Inside a household appliance, a mains inlet and a rocker switch have to be held behind a window in the rear shell, yet stay with the inner frame when the shell is taken off. The datum is the window's centre on the shell's inner face; the window is 55 mm wide and 18 mm high. The frame offers two 6.4 mm screw bosses for 2.9 mm screws, level with the centre, 36 mm to each side, their tops 68.1 mm in front of the datum. Inlet (body 24 × 12, rim 27 × 15 mm) and switch (19 × 12.7, rim 21.2 × 14.9 mm) snap into a 3 mm wall and reach up to 18 mm in from its outer face. A power supply fills the space higher than 10 mm above the centre, from 38 mm in front of the datum onward. The user pushes the plug in with about 30 N, live terminals are close by, and 30,000 pieces are needed a year.

Live terminals call for a flame-retardant plastic, so the piece is injection moulded in ABS V0. It is a plate of 86 × 24 mm, larger than the window all round. It stands 0.4 mm clear of the shell, which backs it when the plug is pulled out.

The plate is 3 mm thick because the snaps need that. The openings are 24.2 × 12.2 and 19.2 × 12.9 mm, side by side with 5.3 mm between them, and both rims show in the window.

Two legs, 12 mm across at the plate, reach forward to the bosses and pass under the supply. They are cored from the rear. That keeps their walls near 2 mm, and screw and driver go down inside.

With 30 N on the inlet's rim, the plate is a beam of 72 mm between the legs. Across the inlet's opening, where 11.8 mm of height is left, it carries at most 27 MPa.

The model, in build123d:

```python
"""Mains panel."""

from functools import cache
from math import radians, tan
from build123d import *

DRAFT = 0.6  # moulded walls lean by this angle
LEAN = tan(radians(DRAFT))
WALL = 2
CLEAR = 3.2
HALF_D = 103
MID_Z = 180
SHELL_T = 3
LINER_T = 2.5
BAY_BACK = 20
BAY_REAR = BAY_BACK + LINER_T
STAND_OFF = BAY_REAR + 8  # top of the frame's bosses
MAINS = (-45, 48)
MAINS_LEG = 36
INLET_X, SWITCH_X = -12.5, 14.5


def back(z):
    return HALF_D + (z - MID_Z) * LEAN


PLANES = {"z": Plane.XY, "x": Plane.YZ, "y": Plane.XZ}  # sketches are (x, y), (y, z) and (x, z)


def rect(x0, x1, y0, y1, r=0):
    with BuildSketch() as s:
        with Locations(((x0 + x1) / 2, (y0 + y1) / 2)):
            if r:
                RectangleRounded(abs(x1 - x0), abs(y1 - y0), r)
            else:
                Rectangle(abs(x1 - x0), abs(y1 - y0))
    return s.sketch


def discs(d, points=((0, 0),)):
    with BuildSketch() as s:
        with Locations(*points):
            Circle(d / 2)
    return s.sketch


def prism(sketch, a, b, along="z", draft=DRAFT):
    """The sketch extruded from level a to level b; it narrows by the draft."""
    a, b = (-a, -b) if along == "y" else (a, b)
    with BuildPart() as p:
        extrude(sketch, abs(b - a), dir=(0, 0, 1), taper=draft)
        if b < a:
            mirror(about=Plane.XY, mode=Mode.REPLACE)
    return PLANES[along].offset(a) * p.part


def pad(sketch, a, b, along="z", draft=DRAFT):
    add(prism(sketch, a, b, along, draft))


def pocket(sketch, a, b, along="z", draft=DRAFT):
    add(prism(sketch, a, b, along, draft), mode=Mode.SUBTRACT)


def holes(d, points, a, b, along="z"):
    pocket(discs(d, points), a, b, along, 0)


MAINS_FACE = round(back(MAINS[1]) - SHELL_T - 0.4, 1)


@cache
def make_mains_panel():
    """Carries inlet and switch on the inner frame, below the supply, so that they are wired in the open and come out with it.

    z points to the rear and y down; the datum, the window's centre on the shell's inner face, lies at (0, 0, 98.6).
    """
    legs = [(MAINS_LEG, 0), (-MAINS_LEG, 0)]
    with BuildPart() as p:
        pad(rect(-MAINS_LEG - 7, MAINS_LEG + 7, -12, 12, 5), MAINS_FACE, MAINS_FACE - SHELL_T)
        pad(discs(12, legs), MAINS_FACE - 1, STAND_OFF)
        pocket(discs(8.2, legs), MAINS_FACE, STAND_OFF + WALL)
        holes(CLEAR, legs, STAND_OFF, STAND_OFF + 3)
        for x, w, h in ((INLET_X, 24.2, 12.2), (SWITCH_X, 19.2, 12.9)):
            pocket(rect(x - w / 2, x + w / 2, -h / 2, h / 2, 0.5), MAINS_FACE - SHELL_T, MAINS_FACE, draft=0)
    return p.part


result = make_mains_panel()
```
